- Job: the removable front quarter of a patrol robot's upper body. It opens the computer for service.
- Datum: the robot's upright axis and the floor; angles from straight ahead (mm).
- The outside continues a round body: radius 218 at height 678, 205 at 820, 179 at 960.
- Neighbours: fixed panels at ±45 degrees, a lower panel at 678 and a shoulder at 960. Seams are 1.2 wide.
- Rails behind the upright seams take M4 screws, square to the surface, at ±42 degrees and heights 705 and 933. Each rail has a rib in the middle of its seam, 1 thick, that reaches to 1.5 under the outside.
- A camera lens of 14 diameter looks out straight ahead at 897. It stays on the robot when the panel comes off.
- A round microphone fitting of 16.7 diameter is bonded in at 826.
- People lean on it and trolleys brush it; dry, indoors.
- 40 a year. The other three quarters have the same outline.

Since all four quarters share one outline, one forming tool can serve them all, and only the holes and the edges' bevels differ. That decides for vacuum-formed ABS, 3 mm thick, then routed, drilled and painted.

A quarter is also a good piece to form. At its edges the skin has turned only 45 degrees from the front, so it leaves the tool forward without an undercut.

Each edge is cut back 0.6 mm from the seam's middle, which makes the panel 280.8 mm high and gives the 1.2 mm gaps with its neighbours. Four 4.5 mm holes for the M4 screws are drilled square to the surface, so the heads sit flat. They leave 0.25 mm a side for the scatter of a formed part.

Square upright edges wouldn't allow for that scatter. The rails' ribs take 0.5 mm of each half seam, which would leave only 0.1 mm beside the panel, so one that is slightly too wide or off centre would jam on them and stand proud. Both upright edges therefore have a 2 mm bevel at 45 degrees on the inside. At the ribs' tips, 1.5 mm under the outside, that takes the edge back another 0.5 mm and leaves 0.6 mm beside them. The outer 1 mm of the edge stays where it is, so the seams remain 1.2 mm wide and the forming tool stays the same.

Both ports are 17 mm, so one drill makes them. The lens is level and its hole slopes with the skin, which still leaves at least 0.7 mm of air, so the panel lifts past it. The microphone fitting has 0.15 mm a side for glue.

The model, in FreeCAD:

```python
"""Chest panel."""

import math
import FreeCAD as App
import Part
from FreeCAD import Vector

HEIGHT = 1300
WAIST_Z = 393
BELT_Z = 678
SHOULDER_Z = 960
HEAD_Z = 1146
CAP_Z = 1256
SPINDLE_ROWS = [(108, 200), (156, 280), (190, WAIST_Z), (211, 500), (218, BELT_Z), (205, 820), (179, SHOULDER_Z),
                (123, HEAD_Z), (95, 1204), (63, CAP_Z), (39, 1283), (0, HEIGHT)]  # radius, height
WALL = 3
SEAM = 1.2
BEVEL = 2  # inside the upright edges, clears the rails' ribs
PANEL_SCREW_ANGLE, PANEL_SCREW_EDGE = 3, 27  # from the upright and from the level seam
PORT_D = 17
FRONT_CAMERA_Z, MICROPHONE_Z = 897, 826
CLEAR = {3: 3.4, 4: 4.5, 5: 5.5, 6: 6.6, 8: 9}  # clearance holes


def holes(shape, d, depth, places):
    """Feature: holes that start at the places and run against their normals."""
    return shape.cut([Part.makeCylinder(d / 2, depth, point, normal * -1) for point, normal in places])


def clamped_spline(points, start, end):
    """A cubic spline through the points, with the end tangents at their given lengths."""
    n = len(points)
    steps = [(b - a).Length for a, b in zip(points, points[1:])]
    knots = [0.0]
    for step in steps:
        knots.append(knots[-1] + step)
    slopes = [start] + [Vector() for _ in range(n - 2)] + [end]
    for _ in range(80):  # settles the slopes to an even curvature at each point
        for i in range(1, n - 1):
            h0, h1 = steps[i - 1], steps[i]
            chords = (points[i] - points[i - 1]) * (3 * h1 / h0) + (points[i + 1] - points[i]) * (3 * h0 / h1)
            slopes[i] = (chords - slopes[i - 1] * h1 - slopes[i + 1] * h0) * (1 / (2 * (h0 + h1)))
    poles = [points[0]]
    for i, step in enumerate(steps):
        poles.append(points[i] + slopes[i] * (step / 3))
        poles.append(points[i + 1] - slopes[i + 1] * (step / 3))
    poles.append(points[-1])
    curve = Part.BSplineCurve()
    curve.buildFromPolesMultsKnots(poles, [4] + [2] * (n - 2) + [4], knots, False, 3)
    for i in range(2, n):
        curve.removeKnot(i, 1, 1e-6)
    return curve


def meridian(inset=0):
    """The spindle's outline in the XZ plane, or a line that far inside it."""
    outline = clamped_spline([Vector(r, 0, z) for r, z in SPINDLE_ROWS], Vector(0.6, 0, 0.8), Vector(-1, 0, 0))
    line = outline.toShape()
    if not inset:
        return line
    first, last = line.ParameterRange
    points = []
    for k in range(121):
        u = first + (last - first) * k / 120
        way = line.tangentAt(u)
        points.append(line.valueAt(u) + Vector(-way.z, 0, way.x) * inset)
    inner = Part.BSplineCurve()
    inner.interpolate(points)
    return inner.toShape()


def share_at(line, z):
    """The parameter at which the line reaches that height."""
    low, high = line.ParameterRange
    for _ in range(50):
        middle = (low + high) / 2
        low, high = (middle, high) if line.valueAt(middle).z < z else (low, middle)
    return high


def on_skin(angle, z, out=0):
    """A point on the spindle and the normal of the surface there."""
    line = meridian()
    u = share_at(line, z)
    way = line.tangentAt(u)
    normal = Vector(way.z, 0, -way.x)
    turn = App.Rotation(Vector(0, 0, 1), angle)
    return turn.multVec(line.valueAt(u) + normal * out), turn.multVec(normal)


def band(z0, z1, outer, inner, arc):
    """A stretch of the skin, centred on +X."""
    sides = []
    for inset in (outer, inner):
        line = meridian(inset)
        u0, u1 = share_at(line, z0), share_at(line, z1)
        sides.append((line.Curve.toShape(u0, u1), line.valueAt(u0), line.valueAt(u1)))
    (front, front_low, front_high), (back, back_low, back_high) = sides
    section = Part.Face(Part.Wire([
        front,
        Part.LineSegment(front_high, back_high).toShape(),
        back,
        Part.LineSegment(back_low, front_low).toShape(),
    ]))
    section.rotate(Vector(0, 0, 0), Vector(0, 0, 1), -arc / 2)
    return section.revolve(Vector(0, 0, 0), Vector(0, 0, 1), arc)


def panel_screws(z0, z1, out=0, turn=0):
    return [on_skin(turn + side * (45 - PANEL_SCREW_ANGLE), z, out) for side in (1, -1) for z in (z0 + PANEL_SCREW_EDGE, z1 - PANEL_SCREW_EDGE)]


def panel(z0, z1):
    """A quarter of a band of the skin, less the seams."""
    apex = SEAM / math.sqrt(2)
    reach = 300
    quarter = Part.Face(Part.makePolygon([
        Vector(apex, 0, z0 - 10),
        Vector(apex + reach, -reach, z0 - 10),
        Vector(apex + reach, reach, z0 - 10),
        Vector(apex, 0, z0 - 10),
    ])).extrude(Vector(0, 0, z1 - z0 + 20))
    return band(z0 + SEAM / 2, z1 - SEAM / 2, 0, WALL, 100).common(quarter).Solids[0]


part = panel(BELT_Z, SHOULDER_Z)
uprights = [e for e in part.Edges if e.BoundBox.ZLength > 200]
uprights.sort(key=lambda e: e.CenterOfMass.x)
part = part.makeChamfer(BEVEL, uprights[:2])  # the inner two
part = holes(part, CLEAR[4], 8, panel_screws(BELT_Z, SHOULDER_Z, 2))
part = holes(part, PORT_D, 8, [on_skin(0, z, 2) for z in (FRONT_CAMERA_Z, MICROPHONE_Z)])

result = part
Part.show(result)
```
